A bevel pinion in a truck's drive should be assembled and adjusted on the bench, then lowered into the gear case as one unit. Design the housing that makes this possible.

Heights are from the case's machined shelf, up positive.
- The case has a 55 mm bore below the shelf, 46 mm deep.
- Two tapered roller bearings, 25 x 47 x 15, carry the pinion. Their cones lie at -46 to -31 and at -15 to 0. Each cup is 11.5 mm wide, and its back faces the other bearing.
- A spur gear turns above, its underside at 12. Its hub, 34 mm across, reaches down to 0.
- Around the bore the shelf reaches out to a radius of 42.

The bevel teeth push with about 6 kN at peak torque, in both directions of travel. Everything runs in oil. One per truck: 200 a year.

With the cups back to back, one inner rib can hold both. It lies between -31 and -15, 16 mm high, with a 41 mm bore that leaves each cup a 3 mm shoulder. Thrust in either direction ends on this rib.

I turn the piece from C45 bar. The outside is 54.98 mm for the case's bore. The cup seats are 46.975 mm, a light press, and the wall between is 4 mm. The outside and the lower seat are cut in one set-up. The upper seat is bored from the other end, with the outside clocked true within 0.01 mm, so the pinion runs true to the case.

It ends at -43, so the lower cone stands 3 mm proud and the housing cannot touch the pinion's shoulder.

A flange of 80 mm, 5 mm thick, rests on the shelf and takes four M5 countersunk screws on a 66 mm circle. Their heads stay flush, 7 mm under the turning gear. The upper seat is open to the top, so the second bearing goes in after the pinion.

CAD program (CadQuery, mm):

```python
"""Pinion cartridge, about the pinion's axis. z is measured from the ground: the case's shelf is at z = 246."""

import math
import cadquery as cq

CLEAR = {3: 3.4, 4: 4.5, 5: 5.5, 6: 6.6, 8: 9, 10: 11, 12: 13.5, 16: 17.5}
SUNK_HEAD = 2.24  # ISO 10642, times the thread
RING_PRESS = 0.025
TRAY_FLOOR = 246
CARTRIDGE_D = 55
CARTRIDGE_FLANGE = (80, 5)
CARTRIDGE_PCD = 66


def chamfered(profile):
    """A turned profile of corners (r, z), or (r, z, chamfer), with its chamfers written out."""
    points = []
    for k, p in enumerate(profile):
        for q in (profile[k - 1], profile[(k + 1) % len(profile)]) if len(p) == 3 else ():
            step = p[2] / math.dist(p[:2], q[:2])
            points.append((p[0] + (q[0] - p[0]) * step, p[1] + (q[1] - p[1]) * step))
        points += [p] * (len(p) == 2)
    return points


PINION_SEAT_Z = 200
PINION_BEARING = (25, 47, 15)
CARTRIDGE_Z = PINION_SEAT_Z + 3
CARTRIDGE_R, CARTRIDGE_SEAT, CARTRIDGE_TOP = CARTRIDGE_D / 2 - 0.01, (PINION_BEARING[1] - RING_PRESS) / 2, TRAY_FLOOR + CARTRIDGE_FLANGE[1]
CARTRIDGE_RIB = (PINION_SEAT_Z + PINION_BEARING[2], TRAY_FLOOR - PINION_BEARING[2])  # both cups back on to it
PINION_CARTRIDGE = [(CARTRIDGE_SEAT, CARTRIDGE_Z, 0.5), (CARTRIDGE_R, CARTRIDGE_Z, 1), (CARTRIDGE_R, TRAY_FLOOR), (CARTRIDGE_FLANGE[0] / 2, TRAY_FLOOR), (CARTRIDGE_FLANGE[0] / 2, CARTRIDGE_TOP, 0.5),
                    (CARTRIDGE_SEAT, CARTRIDGE_TOP, 1), (CARTRIDGE_SEAT, CARTRIDGE_RIB[1]), (20.5, CARTRIDGE_RIB[1]), (20.5, CARTRIDGE_RIB[0]), (CARTRIDGE_SEAT, CARTRIDGE_RIB[0])]


def make_pinion_cartridge():
    return (
        cq.Workplane("XZ")
        .polyline(chamfered(PINION_CARTRIDGE))
        .close()
        .revolve(360, (0, 0), (0, 1))
        .faces(">Z")
        .workplane(origin=(0, 0, CARTRIDGE_TOP))
        .polarArray(CARTRIDGE_PCD / 2, 45, 360, 4)
        .cskHole(CLEAR[5], SUNK_HEAD * 5, 90)
    )


result = make_pinion_cartridge()
```
